This well lets a 200 A cable elbow plug into an oil-filled transformer tank. Places are from the outer face of the 6 mm steel wall, at the centre of a 66.7 mm hole.

- Three 9.5 mm studs stand on a 111 mm circle, each with a weld collar 12.5 mm across and 3 mm high.
- A gasket, 63.5 by 86 mm and 4 mm thick, must end up 3.2 mm thick.
- The plug-in insert needs a taper, 48.8 mm across at 33 mm outside and 38 mm at 40 mm behind.
- A copper stud is sealed in on the axis. It is 16 mm across from 20 to 58 mm behind, with a 14 mm waist from 44 to 48 mm. Both its shoulders must stay bare.

It sees 7,620 V, a 95 kV impulse, 50 kPa, hot oil behind and weather in front. A damaged one is changed from outside. We need 2,000 a year.

The well must insulate the stud, seal the tank and come out forwards. Epoxy compound is moulded round the stud, so no joint between them needs a gasket.

Three ears reach the wall, while the flange's floor stands 3.2 mm off it. The ears thus stop the 4 mm gasket at 20% squeeze, however hard the nuts are turned. Their 14 mm counterbores, 4.5 mm deep, clear the studs' collars. At 50 kPa over the gasket's 86 mm, the push is 0.05 × 5,810 = 290 N, shared by three ears.

The body's 63.5 mm pilot leaves 1.6 mm a side in the hole, and everything behind it is narrower. The resin stops 1 mm short of both copper shoulders, so lug and insert seat on metal.

The flange is a 4 mm floor with a rim and nine ribs, because a solid one about 14 mm thick would cure slowly and unevenly. Twelve 3 mm fins stand round the cup behind the wall. Most moulded sides have at least 1° of draft for release, the ribs 0.5°.

The model, in CadQuery:

```python
"""Bushing well. IEEE 386 well, 200 A: it takes a load-break insert."""

import math
import cadquery as cq

EAR_R, EAR_D, EAR_HOLE, BUSHING_WALL, DRAFT = 12, 18.5, 11, 4, 1
EAR_RELIEF_D = 14
EAR_RELIEF_H = 4.5
FLANGE_BOW, FLANGE_RIM, FLANGE_RIB, RIB_SPLAY = 0.07, 3, 2.6, 22  # the sides bow out by this share of the stud circle
GASKET_GAP = 3.2
WELL_CIRCLE = 111
WELL_BODY_D = 63.5
WELL_EAR_H, WELL_MOUTH, WELL_NOSE_D = 18, 33, 57
WELL_MOUTH_D = 48.8
WELL_BOTTOM_D = 38
WELL_BOTTOM = -40
WELL_PIN_D = 24.6
WELL_PILOT_END = -4
WELL_FINS = 12
WELL_FIN_T = 3
WELL_PIN_ROOT, WELL_END = -20, -58
WELL_INSERT_D = 16
WELL_WAIST_D = 14
WELL_WAIST = (-44, -48)
SLOPE = math.tan(math.radians(DRAFT))


def polar(radius, angle):
    return radius * math.cos(math.radians(angle)), radius * math.sin(math.radians(angle))


def turned(*corners):
    """A round piece from the (radius, z) corners of its half section."""
    return cq.Workplane("XZ").polyline(corners).close().revolve(360, (0, 0, 0), (0, 1, 0))


def around(piece, count, start=0, radius=0):
    """Copies of a piece, evenly spaced round the Z axis."""
    shape = piece.val()
    return cq.Workplane("XY").polarArray(radius, start, 360, count).eachpoint(lambda loc: shape.moved(loc))


def three_ears(z, circle, radius):
    """Three bowed sides round a stud circle, with corners of the given radius."""
    shape = cq.Workplane("XY", origin=(0, 0, z)).moveTo(*polar(circle / 2, -90))
    for ear in (-90, 30, 150):
        shape = shape.threePointArc(polar((0.25 + FLANGE_BOW) * circle, ear + 60), polar(circle / 2, ear + 120))
    return shape.close().offset2D(radius).val()


def drafted_ears(circle, z0, z1):
    """A three-eared block, full size at z0, that narrows toward z1."""
    wide = three_ears(z0, circle, EAR_R)
    narrow = three_ears(z1, circle, EAR_R - abs(z1 - z0) * SLOPE)
    return cq.Workplane(obj=cq.Solid.makeLoft([wide, narrow], True))


def ribbed_flange(circle, height, hub_r, rib_top):
    """The three-eared flange of a bushing: floor, rim, ribs, and ears that stand on the wall as the gasket's hard stop."""
    floor, half = GASKET_GAP + BUSHING_WALL, FLANGE_RIB / 2
    lean = (rib_top - floor) * math.tan(math.radians(DRAFT / 2))
    to_side = (0.25 + FLANGE_BOW) * circle + EAR_R
    to_ear = circle / 2 - EAR_D / 2 + 1.5
    ribs = []
    for reach in (to_side, to_ear):
        side = (
            cq.Workplane("XZ")
            .polyline([(hub_r, floor), (reach, floor), (reach, height - 3), (hub_r, rib_top)])
            .close()
            .extrude(FLANGE_RIB, both=True)
        )
        rib = (
            cq.Workplane("YZ", origin=(hub_r, 0, 0))
            .polyline([(-half, floor), (half, floor), (half - lean, rib_top), (lean - half, rib_top)])
            .close()
            .extrude(reach - hub_r)
            .intersect(side)
        )
        ribs.append(rib)
    ear = turned(
        (0, 0),
        (EAR_D / 2 - GASKET_GAP * SLOPE, 0),
        (EAR_D / 2, GASKET_GAP),
        (EAR_D / 2 - (height - GASKET_GAP) * SLOPE, height),
        (0, height),
    )
    flange = (
        drafted_ears(circle, GASKET_GAP, height - 1)
        .cut(drafted_ears(circle - 4 * FLANGE_RIM, height, floor))
        .union(around(ear, 3, -90, circle / 2))
    )
    for start, shape in ((90 - RIB_SPLAY, ribs[0]), (90 + RIB_SPLAY, ribs[0]), (-90, ribs[1])):
        flange = flange.union(around(shape, 3, start))
    return flange


def ear_holes(circle, height):
    """Cored from both sides; the pins meet at the floor of the counterbore."""
    waist, relief = EAR_HOLE / 2, EAR_RELIEF_D / 2
    pin = turned(
        (0, 0),
        (relief + EAR_RELIEF_H * SLOPE, 0),
        (relief, EAR_RELIEF_H),
        (waist, EAR_RELIEF_H),
        (waist + (height - EAR_RELIEF_H) * SLOPE, height),
        (0, height),
    )
    return around(pin, 3, -90, circle / 2)


def insert_bore():
    """The seat of the stud's insert, with a ridge that grips its waist."""
    insert_r, waist_r = WELL_INSERT_D / 2, WELL_WAIST_D / 2
    return turned(
        (0, WELL_END),
        (insert_r, WELL_END),
        (insert_r, WELL_WAIST[1]),
        (waist_r, WELL_WAIST[1]),
        (waist_r, WELL_WAIST[0]),
        (insert_r, WELL_WAIST[0]),
        (insert_r, WELL_PIN_ROOT),
        (0, WELL_PIN_ROOT),
    )


mouth_r, bottom_r, pin_r, body_r, nose_r = WELL_MOUTH_D / 2, WELL_BOTTOM_D / 2, WELL_PIN_D / 2, WELL_BODY_D / 2, WELL_NOSE_D / 2
floor, under = GASKET_GAP + BUSHING_WALL, WELL_BOTTOM - BUSHING_WALL
flange = ribbed_flange(WELL_CIRCLE, WELL_EAR_H, nose_r - 1, WELL_EAR_H + 4)

fin_w, fin_h = body_r - bottom_r - 1.5, WELL_PILOT_END - WELL_BOTTOM
fin = (
    cq.Workplane("XY", origin=(bottom_r + 1 + fin_w / 2, 0, WELL_PILOT_END))
    .rect(fin_w, WELL_FIN_T)
    .workplane(offset=-fin_h)
    .rect(fin_w - 2 * fin_h * SLOPE, WELL_FIN_T - 2 * fin_h * SLOPE)
    .loft(ruled=True)
)

body = turned(
    (0, WELL_MOUTH),
    (nose_r - 0.5, WELL_MOUTH),
    (nose_r, floor),
    (body_r, GASKET_GAP),
    (body_r - 0.2, WELL_PILOT_END),
    (nose_r - 2.5, WELL_PILOT_END),
    (bottom_r + BUSHING_WALL, under),
    (pin_r, under),
    (pin_r - 0.5, WELL_END + 1),
    (0, WELL_END + 1),
)
cavity = turned(
    (0, WELL_MOUTH),
    (mouth_r, WELL_MOUTH),
    (bottom_r, WELL_BOTTOM),
    (pin_r, WELL_BOTTOM),
    (pin_r - 0.5, WELL_PIN_ROOT - 1),
    (0, WELL_PIN_ROOT - 1),
)

well = (
    flange.union(body)
    .union(around(fin, WELL_FINS))
    .cut(cavity)
    .cut(insert_bore())
    .cut(ear_holes(WELL_CIRCLE, WELL_EAR_H))
)

result = well
```
